- This is the body of a small vacuum adapter: it joins two flanges and carries three side ports.
- Datum: lower end at z = 0, on the bore axis.
- Flanges, stainless 304: sockets 65.4 mm across, with shoulders at z = 0 and z = 60.85 mm. Their bore is 60 mm and must run on without a step.
- Ports: 316L tubular glands, axes at z = 30.65 mm, flat ends 30.8 mm from the bore axis. One at 0 degrees, 15.2 mm outside and 12.8 inside; two at 180 and 270 degrees, 8.9 outside and 6.4 inside. Gastight joints, with no pocket open to the vacuum.
- Loads: 1 bar outside; 150 N in any direction on a gland, 65 mm from the axis on the large one and 60 on the small ones.
- -20 to 150 °C, with dry, dilute chlorine or hydrogen fluoride inside.
- 500 a year.

The sockets and the bore lead to 65 x 2.5 mm stock tube in 304, sawn to 60.85 mm with squared, chamfered ends. One bar outside gives a hoop stress of only 0.1 x 32.5 / 2.5 = 1.3 MPa, so the ports set the details.

Each gland's flat end needs a flat to stand on. Seats 9 and 15.3 mm across are cut 1.7 mm deep at the crown. The tube's curve takes 0.9 mm off the sides of the large one, and the 0.8 mm that remains still holds the gland in place.

The glands are welded from the bore, where a lip 0.8 mm thick at the crown melts into each. The holes are as wide as the glands' sockets, so lip and socket wall start flush. The round bore would thicken the large lip to 1.5 mm at its sides; a 45 degree bevel from inside evens the edge to 0.5 mm.

The ports are milled in an indexing V-block, which sets their angles.

The model, in build123d:

```python
"""Tube. Each port is a hole as wide as the gland's socket, with a flat seat outside and a weld bevel inside."""

from types import SimpleNamespace
from build123d import *

HEIGHT = 76.2  # seal face to seal face
EDGE = 0.3  # edge break
TUBE_D, TUBE_WALL = 65, 2.5
BORE = TUBE_D - 2 * TUBE_WALL
ASA_T = 12.7
ASA_SOCKET = 6.35  # depth
ISO_T = 12
ISO_SOCKET = 3  # depth: shallow, to keep the weld away from the recess in the upper flange's seal face
ISO_Z = HEIGHT - ISO_T
TUBE_Z = ASA_T - ASA_SOCKET
TUBE_L = ISO_Z + ISO_SOCKET - TUBE_Z
SMALL = SimpleNamespace(
    size="1/4", length=31, head=11.4, collar=12.65, neck=8.9,  # gland
    bore=4.6, bead=7.85,  # its seal face
    socket=6.4, socket_l=5.5, seat=9,  # its weld end, and the counterbore that takes it
    nut=20.6, flats=19.05, tail=18, tail_l=2.5, thread=14.29, pitch=1.411,  # nut
    lip_bore=9.1, core=12.9, to_bead=12.7)  # inside the nut
LARGE = SimpleNamespace(
    size="1/2", length=36, head=18.8, collar=20, neck=15.2,  # gland
    bore=10.2, bead=14.5,  # its seal face
    socket=12.8, socket_l=7.5, seat=15.3,  # its weld end, and the counterbore that takes it
    nut=22.4, flats=27, tail=25.5, tail_l=2.5, thread=22.23, pitch=1.814,  # nut
    lip_bore=15.5, core=20.4, to_bead=14.2)  # inside the nut
PORTS = {"left": (SMALL, 180), "front": (SMALL, 270), "right": (LARGE, 0)}  # size, bearing round the tube
PORT_Z = 37
WELD_LIP = 0.8  # wall left under the flat seat of a gland; the weld melts it into the gland's end
WELD_LAND = 0.5  # the lip is bevelled from the bore to this even edge
SEAT_R = BORE / 2 + WELD_LIP
UP = (Align.CENTER, Align.CENTER, Align.MIN)


def circles(part, d):
    """The round edges of diameter d, from the lowest up."""
    return part.edges().filter_by(GeomType.CIRCLE).filter_by(lambda e: abs(2 * e.radius - d) < 0.001).sort_by(Axis.Z)


def radial(side, r, z=PORT_Z):
    """A place on a port's axis at radius r; its z axis points away from the tube."""
    return Rot(0, 0, PORTS[side][1]) * Location((r, 0, z), (0, 90, 0))


with BuildPart() as tube:
    Cylinder(TUBE_D / 2, TUBE_L, align=UP)
    Hole(BORE / 2)
    chamfer(circles(tube, TUBE_D), EDGE)
    for side, (port, _) in PORTS.items():
        with Locations(radial(side, TUBE_D / 2, PORT_Z - TUBE_Z)):
            CounterBoreHole(port.socket / 2, port.seat / 2, TUBE_WALL - WELD_LIP, 2 * TUBE_WALL)
        with Locations(radial(side, SEAT_R - WELD_LAND - TUBE_WALL, PORT_Z - TUBE_Z)):
            Cone(port.socket / 2 + TUBE_WALL, port.socket / 2, TUBE_WALL, align=UP, mode=Mode.SUBTRACT)

result = tube.part
```
